Needed: the front half of the pressure chamber of an air-driven rotary vane, 1,500 a year. Measure z forward from the seam with the rear half.

- The rear half is 107 mm across and enters with a 102.9 mm pilot, 2 mm long. An 80 x 2 O-ring seals the joint.
- Chamber: 76 mm bore, end wall at z = 11.5, corners R4. Polyurethane lips sweep bore and wall.
- Two 4 mm pins at (±6.7, 30) stand 3.2 mm into the end wall and hold a fixed divider against 500 N.
- A shaft of 28 mm passes through. Its bearing, 42 x 10 mm, begins at z = 14; the outer ring must slide in. Landings press it rearward with 2.5 kN.
- The next flange lies at z = 18.5, with a 50 mm recess 5.6 mm deep and a 4 mm dowel at (17.8, -43).
- M5 screws at radius 46.5 come from the rear at 45° to the vertical, and from the front at 0° and 90°.
- 8 bar, -10 to 60 °C.

The chamber, the bearing seat and both pilots must share one axis, so this is a turned part in 6061, hard anodised because seal lips rub on it.

The bearing slides into a 42.015 mm seat and stands on a shoulder open to 38.5 mm, which touches the outer ring only. Behind that shoulder 2.5 mm of metal is left to the chamber. The landing shears it with 2,500 / (π x 42 x 2.5) = 7.6 MPa, so it can stay that thin and keep the housing short.

The O-ring lies in a face groove at radius 41, 1.55 mm deep, between the chamber's mouth and the screws. The mouth opens by 0.3 mm over 1 mm of length, which leads the lips in yet is shallow enough for them to close on.

All eight M5 threads are drilled through from the front face, in one set-up. The 49.9 mm pilot stops 0.1 mm short of the bearing's end, so the ring stands proud and the flange can watch over it.

The model, in build123d:

```python
"""Front housing."""

from math import cos, radians, sin, tan
from build123d import *

SEAM_X = 38
JOINT_X = 40
CHAMBER_X = (21, 49.5)
FLANGE_X = 56.5
DRUM_PLAY = 0.09  # the pilots between the drum's pieces
BEARING_SLIP = 0.015
DRILL_POINT = tan(radians(20))  # height of a 140 degree point over its radius
DOWEL_D = 4
DOWEL_DEPTH = 5.5
DOWEL_EDGE = 0.4
DOWEL_RUN_OUT = 0.7  # drilled beyond the reamer
FRONT_BEARING = (30, 42, 10)  # 3806, two rows in angular contact: takes the blow of the stroke back
FRONT_BEARING_X = 52
FRONT_SEAT_X = FRONT_BEARING_X + FRONT_BEARING[2]
FRONT_SEAT_D = FRONT_BEARING[1] + BEARING_SLIP
FRONT_SHOULDER_D = 38.5  # housing and flange touch the front bearing's outer ring only
BEARING_PLAY = 0.1


def section(origin, *rows):
    """Rows (diameter, station, edge) as seen from a piece's own origin."""
    return [(d, round(x - origin, 3), edge[0] if edge else 0) for d, x, *edge in rows]


def polar(radius, angle):
    """A place at that angle from the top, toward the far side."""
    return radius * sin(radians(angle)), radius * cos(radians(angle))


DRUM_D = 107
BOLT_R = 46.5
RING_BOLTS = [polar(BOLT_R, a) for a in (45, 135, 225, 315)]
FLANGE_BOLTS = [polar(BOLT_R, a) for a in (0, 90, 180, 270)]
FLANGE_DOWEL = polar(BOLT_R, 157.5)
CHAMBER_D = 76
CHAMBER_CORNER = 4
DIVIDER_PINS = [(-6.7, 30), (6.7, 30)]
DIVIDER_PIN_DEPTH = 3.5
JOINT_D = 103
PILOT_D = 50
MOUTH_D, MOUTH_LEAD = CHAMBER_D + 0.3, 1  # a lead-in so shallow that the seals' lips still close the joint
VANE_SHOULDER_D = 28
FRONT_OUT = section(SEAM_X, (DRUM_D, SEAM_X + 0.1, 0.2), (DRUM_D, FLANGE_X, 0.3), (PILOT_D - DRUM_PLAY, FLANGE_X),
                    (PILOT_D - DRUM_PLAY, FRONT_SEAT_X - BEARING_PLAY, 0.4))
FRONT_IN = section(SEAM_X, (JOINT_D, SEAM_X + 0.1, 0.3), (JOINT_D, JOINT_X), (MOUTH_D, JOINT_X), (CHAMBER_D, JOINT_X + MOUTH_LEAD),
                   (CHAMBER_D, CHAMBER_X[1], -CHAMBER_CORNER), (VANE_SHOULDER_D + 0.6, CHAMBER_X[1], 0.3), (VANE_SHOULDER_D + 0.6, 51.4),
                   (FRONT_SHOULDER_D, 51.4), (FRONT_SHOULDER_D, FRONT_BEARING_X), (FRONT_SEAT_D, FRONT_BEARING_X),
                   (FRONT_SEAT_D, FRONT_SEAT_X - BEARING_PLAY, 0.5))
GLAND_R, GLAND_WIDTH, GLAND_DEPTH = 41, 2.7, 1.55  # for the O-ring 80 x 2
DOWN = (Align.CENTER, Align.CENTER, Align.MAX)


def half_section(outside, inside=None):
    """The sketch of a turned piece, with its chamfers and radii."""
    rows = outside + (inside[::-1] if inside else [(0, outside[-1][1], 0), (0, outside[0][1], 0)])
    with BuildSketch(Plane.XZ) as sketch:
        Polygon(*[(d / 2, z) for d, z, _ in rows], align=None)
        for d, z, edge in rows:
            if edge:
                corner = sketch.vertices().sort_by_distance((d / 2, z, 0))[0]
                chamfer(corner, edge) if edge > 0 else fillet(corner, -edge)
    return sketch.sketch


def drilled(*steps, point=True):
    """What the drills take out of a blind hole, from z = 0 down: (diameter, depth) for each step."""
    rows, top = [(0, 0)], 0
    for d, depth in steps:
        rows += [(d / 2, -top), (d / 2, -depth)]
        top = depth
    with BuildPart() as hole:
        with BuildSketch(Plane.XZ):
            Polygon(*rows, (0, -top - point * DRILL_POINT * steps[-1][0] / 2), align=None)
        revolve(axis=Axis.Z)
    return hole.part


def front_face(z):
    return Plane.XY.offset(z)


def rear_face(z):
    """The plane at z, looking rearward; see from_rear for places on it."""
    return Plane((0, 0, z), x_dir=(1, 0, 0), z_dir=(0, 0, -1))


def from_rear(*places):
    return [(x, -y) for x, y in places]


def dowel_hole(depth=DOWEL_DEPTH, play=0):
    d = DOWEL_D + play
    with BuildPart() as hole:
        add(drilled((d, depth), (d - 0.2, depth + DOWEL_RUN_OUT)))
        Cone(d / 2, d / 2 + DOWEL_EDGE, DOWEL_EDGE, align=DOWN)
    return hole.part


with BuildPart() as housing:
    revolve(half_section(FRONT_OUT, FRONT_IN), Axis.Z)
    with BuildSketch(front_face(JOINT_X - SEAM_X)):
        Circle(GLAND_R + GLAND_WIDTH / 2)
        Circle(GLAND_R - GLAND_WIDTH / 2, mode=Mode.SUBTRACT)
    extrude(amount=GLAND_DEPTH, mode=Mode.SUBTRACT)
    with Locations(front_face(FLANGE_X - SEAM_X)):
        with Locations(*RING_BOLTS, *FLANGE_BOLTS):
            Cylinder(2.5, FLANGE_X - JOINT_X, align=DOWN, mode=Mode.SUBTRACT)  # M5
        with Locations(FLANGE_DOWEL):
            add(dowel_hole(), mode=Mode.SUBTRACT)
    with Locations(rear_face(CHAMBER_X[1] - SEAM_X)), Locations(*from_rear(*DIVIDER_PINS)):
        add(dowel_hole(DIVIDER_PIN_DEPTH), mode=Mode.SUBTRACT)

result = housing.part
```
